Where they enter or leave a moving energy chain, up to six lines must be held so that the chain's motion never pulls on their plugs. They lie side by side on a flat face, 5.8 mm apart: one of 4 mm, four of 5 mm and an air tube of 6 mm. The tube must stay open and no cable may be crushed. The face is the underside of a granite slab in one place and of an aluminium casting in the other; both can be given M3 threads where you want them. The pull on a line is a few newtons. 600 clamps are wanted each year.

Lines of 4, 5 and 6 mm under one rigid bar would leave the thin one loose and flatten the tube. So the clamp is a bridge with room for a soft lining: its opening is 35 mm wide, for six lines at 5.8 mm, and 8 mm high. A 5 mm foam strip glued inside is squeezed by 1 mm over the thinnest line and by 3 mm over the tube.

The bridge itself is 48 x 12 x 11 mm, which leaves 3 mm over the opening and a 6.5 mm foot on each side. The feet stand on the face, so tightening the screws cannot press harder on the lines. One M3 screw passes through each foot, 41 mm apart.

I mill it from 6061 bar: one slot and two holes, with no tool to pay for.

CAD program (build123d, mm):

```python
"""Cable clamp."""

from functools import cache
from build123d import *

RELIEF_L = 48
RELIEF_W = 12
RELIEF_H = 11
RELIEF_PITCH = 41
RELIEF_WAY = (35, 8)
CLEARANCE = {3: 3.4, 4: 4.5, 5: 5.5, 6: 6.6, 8: 9}


def spots(face, *points):
    """Places on a face, at these (u, v)."""
    return [face * Pos(*point) for point in points]


def pair(face, pitch):
    return spots(face, (-pitch / 2, 0), (pitch / 2, 0))


def rod(d, start, end):
    return Solid.make_cylinder(d / 2, end - start, Plane((0, 0, start)))


def cut(places, cutter):
    add([place * cutter for place in places], mode=Mode.SUBTRACT)


def clear(places, m, grip):
    """Clearance holes for screws of size m through the piece that lies on the face."""
    cut(places, rod(CLEARANCE[m], 0, grip))


RELIEF_SCREWS = pair(Pos(), RELIEF_PITCH)


@cache
def make_cable_clamp():
    """A bridge whose foam lining presses a row of cables to the face that it is screwed to.

    Drawn upside down: that face is z = 0 and the clamp stands on it; in use it hangs from it.
    """
    with BuildPart() as clamp:
        with BuildSketch():
            Rectangle(RELIEF_L, RELIEF_W)
        extrude(amount=RELIEF_H)
        with BuildSketch():
            Rectangle(RELIEF_WAY[0], RELIEF_W)
        extrude(amount=RELIEF_WAY[1], mode=Mode.SUBTRACT)
        clear(RELIEF_SCREWS, 3, RELIEF_H)
    return clamp.part


result = make_cable_clamp()
```
